This part closes a servo motor's holding brake and is the fixed face that the friction disc is pressed against, with 465 N at a mean radius of 32.4 mm and up to 6 N m. All positions lie on a 79 mm circle round the shaft. Three spacers of 7 mm diameter stand at 90, 210 and 330 degrees, with M4 screws through them. Three M4 screws with 7 mm heads, which hold the brake on the motor, must pass at 30, 150 and 270 degrees. An encoder bracket is fixed with M3 screws at 60, 180 and 300 degrees. The disc is 71 mm across, and a 30 mm hub turns through the middle. There is room for 95 mm across. When the brake opens, the disc has 0.1 mm on each side. We need 3,000 a year.

With only 0.1 mm of clearance at the disc, flatness matters most. I cut the plate from S235 and grind both sides to 2.8 mm. Laser cutting suits 3,000 a year, since the outline needs no press tool.

The plate is a ring of 88 mm with a 32 mm bore, which clears the hub by 1 mm all round. Three notches, 8 mm wide and open to the rim, let the mounting screws' heads through, so the closed brake can be fitted and removed as one unit. They end at radius 35.5 mm, exactly at the disc's edge, and take nothing from the rubbing face.

The spacers' screws get 4.5 mm clearance holes. The bracket's M3 threads are tapped through the plate, between spacers and notches, which saves nuts inside the closed brake.

The part in CadQuery (millimetres):

```python
"""Brake end plate."""

import math
import cadquery as cq

CLEAR = {2.5: 2.9, 3: 3.4, 4: 4.5, 5: 5.5, 6: 6.6}
BRAKE_D = 88
BRAKE_BORE = 32
BRAKE_CIRCLE = 79
BRAKE_FIRST = 30
END_PLATE_T = 2.8
HEAD_NOTCH = 8
SPACER_FIRST = 90
BRACKET_FIRST = 60


def polar(r, degrees):
    return r * math.cos(math.radians(degrees)), r * math.sin(math.radians(degrees))


def circle_of(d, count, first=0):
    return [polar(d / 2, first + 360 * k / count) for k in range(count)]


SPACER_SEATS = circle_of(BRAKE_CIRCLE, 3, SPACER_FIRST)
BRACKET_FEET = circle_of(BRAKE_CIRCLE, 3, BRACKET_FIRST)


def brake_plate(thickness, *notches):
    """A ring with notches in its rim, in threes: (width, first angle)."""
    plate = (
        cq.Workplane("XY")
        .circle(BRAKE_D / 2)
        .circle(BRAKE_BORE / 2)
        .extrude(thickness)
    )
    for width, first in notches:
        plate = (
            plate.polarArray(BRAKE_CIRCLE / 2 + width, first, 360, 3)
            .slot2D(3 * width, width)
            .cutBlind(thickness)
        )
    return plate


def end_plate_blank():
    """The notches pass the screws that hold the brake on the motor."""
    return (
        brake_plate(END_PLATE_T, (HEAD_NOTCH, BRAKE_FIRST))
        .pushPoints(SPACER_SEATS)
        .circle(CLEAR[4] / 2)
        .cutBlind(END_PLATE_T)
    )


result = (
    end_plate_blank()
    .pushPoints(BRACKET_FEET)
    .circle(3 / 2)
    .cutBlind(END_PLATE_T)  # M3, through
)
```
